Two welding lines and an earth, 460 V, cross a robot tool changer by plug contacts. Needed: the cover that closes the tool side's contact housing and guards the contacts when coupled.

Measure from the module's face, z = 0, with x outward from the changer's axis.
- It rests at z = -6 on a rubber gasket and presses that down. The housing is a wedge of ±20.3 degrees, 122 mm wide, from radius 96.5 mm to x = 195.
- Seven M3 screws: (118, 0), (116, ±35), (157, ±52), (174, ±53).
- Four M6 heads, 10 mm across, at radius 104 mm, ±5.15 and ±15.45 degrees, rise to z = -0.25 and stay reachable.
- An insulator island, 77 x 27 mm, round-ended, long side across, centred on x = 142.5, comes up to z = 0.
- The opposite half, 1 mm away when coupled, has a gap round an identical island: 84 x 34 mm outside, 5.75 mm deep. Use it as a barrier to water and spatter.
- 200 a year.

At 460 V beside splashed water the cover has to insulate, so it is phenolic laminate, milled in one piece with its barrier.

The barrier is a round-ended collar that stands 6.5 mm above the face. Coupled, it reaches 5.5 mm into the opposite gap and stops 0.25 mm short of the floor, so it never holds the halves apart. Outside it measures 83.2 x 33.2 mm and inside 77.8 x 27.8 mm. That gives 0.4 mm of play a side to both the gap's wall and the island, and a wall of 2.7 mm. Water or spatter then has to turn twice to reach a contact.

The plate is 6 mm thick, which sinks the M3 heads 3 mm and still leaves 3 mm under them. Four 12 mm slots, open toward the axis, let the M6 heads through. Ten shallow square cells, 4 mm deep, are milled into the face.

The model, in CadQuery:

```python
"""Tool weld cover. Its collar enters the gap round the master's insulator."""

import math
import cadquery as cq

STATION_R = 104
STATION_PITCH = 10.3
ROOT_R = 96.5
WELD_HALF = 20.3
WELD_W = 122
WELD_END = 195
WELD_COVER_T = 6
CONTACT_X = 142.5
SLOT_L = 84
SLOT_W = 34
ISLAND_L = 77
ISLAND_W = 27
WELD_COVER_SCREWS = [(118, 0), *[(x, s * y) for x, y in ((116, 35), (157, 52), (174, 53)) for s in (-1, 1)]]
RIB_X, RIB_PITCH, RIB_CELL, RIB_DEPTH, RIBS = 188.5, 12, 8.5, 4, 8  # the cells between the ribs have a cutter's round corners
ROOT_CELL_R = 115  # two more cells, between the foot screws
CLEARANCE = {3: 3.4, 4: 4.5, 5: 5.5, 6: 6.6, 8: 9, 10: 11}
COUNTERBORE = {3: 6, 4: 8, 5: 9.5, 6: 11, 8: 14, 10: 18}


def tan(angle):
    return math.tan(math.radians(angle))


def polar(r, angle):
    return r * math.cos(math.radians(angle)), r * math.sin(math.radians(angle))


def wedge(half, width, end, root_r, thickness):
    """A module's plate, top at z = 0: radial sides from the root's arc, parallel ones beyond the knee."""
    knee = width / 2 / tan(half)
    return (
        cq.Workplane("XY")
        .moveTo(*polar(ROOT_R, -half))
        .threePointArc((ROOT_R, 0), polar(ROOT_R, half))
        .lineTo(knee, width / 2)
        .lineTo(end, width / 2)
        .lineTo(end, -width / 2)
        .lineTo(knee, -width / 2)
        .close()
        .extrude(-thickness)
        .edges("|Z").edges(">>X[1]").fillet(30)
        .edges("|Z").edges("<X").fillet(root_r)
    )


def contact_slot(length, width, low, high):
    return (
        cq.Workplane("XY", origin=(CONTACT_X, 0, low))
        .slot2D(length, width, 90)
        .extrude(high - low)
    )


def weld_cover_plate():
    """Fingers reach between the foot screws."""
    return (
        wedge(WELD_HALF, WELD_W, WELD_END, 4, WELD_COVER_T)
        .polarArray(STATION_R - 8, -1.5 * STATION_PITCH, 3 * STATION_PITCH, 4)
        .slot2D(16 + 12, 12)
        .cutBlind(-WELD_COVER_T)
    )


def cells(places):
    return places.rect(RIB_CELL, RIB_CELL).extrude(-RIB_DEPTH).edges("|Z").fillet(2.1)


WELD_COLLAR_H = WELD_COVER_T + 0.5

rib_cells = cells(cq.Workplane("XY", origin=(RIB_X, 0, 0)).rarray(1, RIB_PITCH, 1, RIBS))
root_cells = cells(cq.Workplane("XY").polarArray(ROOT_CELL_R, -STATION_PITCH, 2 * STATION_PITCH, 2))

result = (
    weld_cover_plate()
    .union(contact_slot(SLOT_L - 0.8, SLOT_W - 0.8, 0, WELD_COLLAR_H))
    .cut(contact_slot(ISLAND_L + 0.8, ISLAND_W + 0.8, -WELD_COVER_T, WELD_COLLAR_H))
    .cut(rib_cells)
    .cut(root_cells)
    .pushPoints(WELD_COVER_SCREWS)
    .cboreHole(CLEARANCE[3], COUNTERBORE[3], 3)
)
```
